- End fitting of a coolant hose: it gives the server builder a plain stem to attach a coupling to.
- Hose side: EPDM, 6 mm bore, 9 mm outside. A ferrule 12 mm long is crimped over it, to 10.8 mm across flats, and needs a stop at the hose's end (the datum).
- Coupling side: a 6 mm round stem, free of steps from 8 to 17 mm beyond the datum.
- Coolant: 25% propylene glycol at 1.3 l/min, no faster than 2 m/s; 3.5 bar working, 10.5 bar proof. The loop holds copper and stainless steel.
- Handling: a 25 N tug, and knocks while the coupling is fitted.
- Quantity: 20,000 a year.

The stem hangs free on its hose and gets knocked, so it is metal: 316 stainless steel, which the loop already accepts. All its shapes are round about one axis, so it is drilled, turned and parted off in one chucking, then blackened.

A straight 4.4 mm bore runs through its 29.5 mm length. It gives 21,700/15.2 = 1,430 mm/s, and leaves 0.8 mm of wall in the 6 mm stem. Hoop stress at proof is only 1.05 x 2.2/0.8 = 3 MPa, so handling governs the wall, not pressure.

On the hose side a 12.5 mm tail carries two barbs, 6.9 mm over a 6.5 mm root and 4 mm apart. They stretch the 6 mm hose, and the crimp presses it down on their crests. Left square at the root's 6.5 mm, the tail's tip would be 0.5 mm wider than the hose's bore, so it would catch the hose and could shave rubber into the coolant. A chamfer 0.8 mm long, down to 5.6 mm, lets the hose start on it and leaves 0.6 mm of wall at its end. A flange, 10.8 mm wide and 1 mm thick, stops the ferrule and the hose. Beyond it come a 7 mm neck and a 7.6 mm collar, and from 7.8 mm on the plain stem.

CAD program (OpenSCAD, mm):

```openscad
// Hose stem.

$fn = 96;

BORE = 4.4;
BARB_L = 12.5;
BARB_ROOT_D = 6.5;
BARB_D = 6.9;
BARB_PITCH = 4;
TIP_D = 5.6;  // the tail's chamfer, which enters the hose's bore of 6
TIP_L = 0.8;
FERRULE_STOP_D = 10.8;
FERRULE_STOP_T = 1;
STEM_D = 6;
STEM_L = 17;
STEM_NECK_D = 7;
STEM_NECK_L = 7;
STEM_COLLAR_D = 7.6;

// Radius and height along a tail with two barbs, from its shoulder to its tip.
function barb(start) =
    let (
        root = BARB_ROOT_D / 2,
        crest = BARB_D / 2,
        tip = start + BARB_L,
        teeth = [
            for (end = [tip - BARB_PITCH, tip])
                [[root, end - BARB_PITCH], [crest, end - BARB_PITCH + crest - root], [root, end - 1]]
        ]
    )
    [[root, start], each teeth[0], teeth[1][0], teeth[1][1], [root, tip - TIP_L], [TIP_D / 2, tip]];

// Radius and height along the stem, from the hose's end to its tip.
function stem_profile() =
    let (
        flange = FERRULE_STOP_D / 2,
        neck = STEM_NECK_D / 2,
        collar = STEM_COLLAR_D / 2,
        r = STEM_D / 2
    )
    [
        [flange, 0],
        [flange, FERRULE_STOP_T],
        [neck, FERRULE_STOP_T + flange - neck],
        [neck, STEM_NECK_L - 1.3],
        [collar, STEM_NECK_L - 1],
        [collar, STEM_NECK_L],
        [r, STEM_NECK_L + collar - r],
        [r, STEM_L - 0.5],
        [r - 0.3, STEM_L]
    ];

module hose_stem() {
    tail = barb(0);
    rotate_extrude()
        polygon([
            [BORE / 2, -BARB_L],
            for (i = [len(tail) - 1 : -1 : 0]) [tail[i][0], -tail[i][1]],
            each stem_profile(),
            [BORE / 2, STEM_L]
        ]);
}

hose_stem();
```
